- Wanted: a piston with its own rack, 6,000 a year. Two face each other in a 105 mm cylinder and turn a pinion between them. Lengths are from the pinion's axis, with the piston at rest.
- Pinion: module 2, 22 teeth, 40 mm wide, pitch line 22 mm to one side of the cylinder's axis.
- Stroke: 34.6 mm outward; the stops can be set to let the piston 1.9 mm further at either end. The pressure face stands at 41 mm; nothing may lie beyond 63.5 mm.
- The opposite piston's face is 82 mm from this one at rest.
- Springs: five, 32 mm across, on a 58.5 mm circle, seated at 45 mm.
- Running parts: O-ring 98 × 3.5, guide ring 105 × 102 × 8. An acetal pad sits behind the rack, on a flat 49 mm from the cylinder's axis, with two 3.9 mm pegs 16 mm apart.
- Load: 6 bar of air, 8 bar at most, against 1.8 to 2.6 kN of spring; up to 5.1 kN on the teeth if the valve jams.
- Greased, 50,000 strokes.

Crown, spring seats and rack make a complicated shape, so I die cast them as one piece in A380. The rim is then turned and the teeth finish-cut.

The rim is 104.4 mm across and stays 0.3 mm off the cylinder; the guide ring does the running. The seal groove squeezes the 3.5 mm O-ring to 3.1 mm.

Five pockets 13 mm deep hold the springs on a 4 mm floor. The metal between them is cored away to webs of about 2 mm, which saves weight and keeps the walls even. Where two pockets are closest, the web thins from 1.9 mm at the floor to 1.2 mm at the mouth.

The rack is 77.5 mm long and ends 4.5 mm short of the opposite piston; with the inner stop set fully in, both pistons come 1.9 mm closer and 0.7 mm is left. If one tooth takes the whole 5.1 kN at its tip, its root sees 6 × 5,100 × 4.5 / (39 × 4.9²) = 147 MPa. A380 yields at about 160 MPa, so the tooth holds, with little to spare.

Behind the teeth the rack is hollow, with 5.3 mm left under the roots. Its back reaches out close to the cylinder wall, where the pad can carry the side force. Two 4 mm holes there take the pad's pegs.

The model, in build123d:

```python
"""Piston. The origin is the middle of the pressure face, on the cylinder's axis; +x points outward.

The pinion's axis, from which the brief measures, is parallel to z at x = -41. The rack runs to -x, on the -y side.
"""

from math import cos, pi, radians, sin, tan
from build123d import *

CYLINDER = 105
MODULE = 2
TEETH = 22
FACE_W = 40
PITCH_R = MODULE * TEETH / 2
CROWN_X, CROWN_T, SKIRT, PISTON_D, RACK_L, RACK_RIM, RACK_BACK = 41, 4, 22, 104.4, 77.5, 5.3, 49
PISTON_SEAL_X = 6.5
BAND_X = 11.5
BAND_W = 8
RING_T = 1.5
RACK_SEAT_END = -40
RACK_PAD_X = -63
PEG_D = 4
PEG_PITCH = 16
SPRINGS = 5
SPRING_CIRCLE = 58.5
POCKET_D = 32.5
POCKET_H = 13
CUT = Mode.SUBTRACT
FRONT, END = Plane.XZ, Plane.YZ  # their z points to -y and to +x


def polar(r, angle):
    return r * cos(radians(angle)), r * sin(radians(angle))


def figure(points):
    """A face through corners (u, v) or (u, v, radius)."""
    with BuildSketch() as s:
        with BuildLine():
            Polyline([p[:2] for p in points], close=True)
        make_face()
        for r in {p[2] for p in points if len(p) == 3}:
            fillet([s.vertices().sort_by_distance((*p[:2], 0))[0] for p in points if p[2:] == (r,)], r)
    face = s.face()
    return face if face.normal_at().Z > 0 else -face


def turned(points, plane=Plane.XY, mode=Mode.ADD):
    """Feature: a half section (r, z) revolved about the plane's z."""
    section = Plane(plane.origin, plane.x_dir, -plane.y_dir).location * figure(points)
    revolve(section, Axis(plane.origin, plane.z_dir), mode=mode)


def prism(shape, z0, z1, plane=Plane.XY, mode=Mode.ADD, draft=0):
    """Feature: a sketch extruded from z0 to z1, narrowing by the draft."""
    for face in shape.faces():
        solid = extrude(face if face.normal_at().Z > 0 else -face, abs(z1 - z0), taper=draft, mode=Mode.PRIVATE)
        add(plane.offset(z0).location * (solid if z1 > z0 else solid.mirror(Plane.XY)), mode=mode)


def rod(d, z0, z1, at=((0, 0),), plane=Plane.XY, mode=Mode.ADD, draft=0):
    """Feature: round bosses from z0 to z1, narrowing by the draft."""
    h = abs(z1 - z0)
    with Locations([plane.location * Pos(u, v, (z0 + z1) / 2) * Rot(0 if z1 > z0 else 180, 0, 0) for u, v in at]):
        if draft:
            Cone(d / 2, d / 2 - h * tan(radians(draft)), h, mode=mode)
        else:
            Cylinder(d / 2, h, mode=mode)


def hole(d, z0, z1, at=((0, 0),), plane=Plane.XY, draft=0):
    rod(d, z0, z1, at, plane, CUT, draft)


def block(u0, u1, v0, v1, z0, z1, r=0, plane=Plane.XY, mode=Mode.ADD, draft=0):
    corners = [(u0, v0), (u1, v0), (u1, v1), (u0, v1)]
    prism(figure([(*c, r) for c in corners] if r else corners), z0, z1, plane, mode, draft)


def groove(floor_d, z0, width, plane=Plane.XY):
    turned([(floor_d / 2, z0), (floor_d / 2 + 6, z0), (floor_d / 2 + 6, z0 + width), (floor_d / 2, z0 + width)], plane, CUT)


SPRING_SPOTS = [polar(SPRING_CIRCLE / 2, 90 + 360 * k / SPRINGS) for k in range(SPRINGS)]
PISTON_GROOVES = [(CYLINDER - 2 * RING_T, BAND_X, BAND_W), (CYLINDER - 6.2, PISTON_SEAL_X - 2.35, 4.7)]
RACK_PEGS = [(RACK_PAD_X + x, 0) for x in (-PEG_PITCH / 2, PEG_PITCH / 2)]
RACK_GAPS = [k * pi * MODULE - CROWN_X for k in range(-6, 3)]
SKIRT_BORE, CROWN_WEB = 94, 2
RACK_TIP, RACK_ROOT, RACK_RECESS_END, TOOTH_STOCK = PITCH_R - MODULE, PITCH_R + 1.25 * MODULE, -5, 0.25


def tooth_gap(x0, x1, stock=0):
    """Feature: a gap across the rack, its flanks at 20 degrees."""
    half = lambda y: pi * MODULE / 4 + 0.05 - stock + (PITCH_R - y) * tan(radians(20))
    root = RACK_ROOT - stock
    prism(figure([(x0 - half(RACK_TIP), -RACK_TIP), (x0 - half(root), -root), (x1 + half(root), -root), (x1 + half(RACK_TIP), -RACK_TIP)]), -FACE_W, FACE_W, mode=CUT)


def piston_casting(stock=0):
    both = lambda side: figure(side + [(y, -z, r) for y, z, r in side[::-1]])
    rim, webs = RACK_ROOT + RACK_RIM, CROWN_T + POCKET_H
    with BuildSketch() as cores:
        Circle(SKIRT_BORE / 2 - 0.5)
        with Locations(SPRING_SPOTS):
            Circle(POCKET_D / 2 + CROWN_WEB, mode=CUT)
        fillet(cores.vertices(), 1.2)
    with BuildPart() as p:
        prism(both([(2 - RACK_TIP, FACE_W / 2 - 0.4, 1), (-rim, FACE_W / 2, 2), (-RACK_BACK - 0.3, 9, 1)]), -RACK_L, 0, END, draft=-0.55)
        prism(both([(-rim, 16, 1.5), (-44, 7.5, 1.5)]), -RACK_L, 0, END, CUT, draft=0.55)
        block(-RACK_L, 0, -RACK_TIP, 0, -FACE_W, FACE_W, mode=CUT)
        for x0, x1 in zip(RACK_GAPS, [*RACK_GAPS[:-1], RACK_RECESS_END]):
            tooth_gap(x0, x1, TOOTH_STOCK)
        rod(PISTON_D + 2 * stock, 0, SKIRT, plane=END, draft=1.2 if stock else 0)
        hole(SKIRT_BORE, webs, SKIRT, plane=END, draft=-3)
        hole(POCKET_D, CROWN_T, webs, SPRING_SPOTS, END, draft=-1.5)
        prism(cores.sketch, webs, CROWN_T, END, CUT, draft=1.5)
    return p.part


with BuildPart() as p:
    add(piston_casting())
    for g in PISTON_GROOVES:
        groove(*g, END)
    block(-RACK_L, RACK_SEAT_END, -CYLINDER, -RACK_BACK, -FACE_W, FACE_W, mode=CUT)
    for x in RACK_GAPS:
        tooth_gap(x, x)
    hole(PEG_D, RACK_BACK, RACK_BACK - 8, RACK_PEGS, FRONT)

result = p.part
```
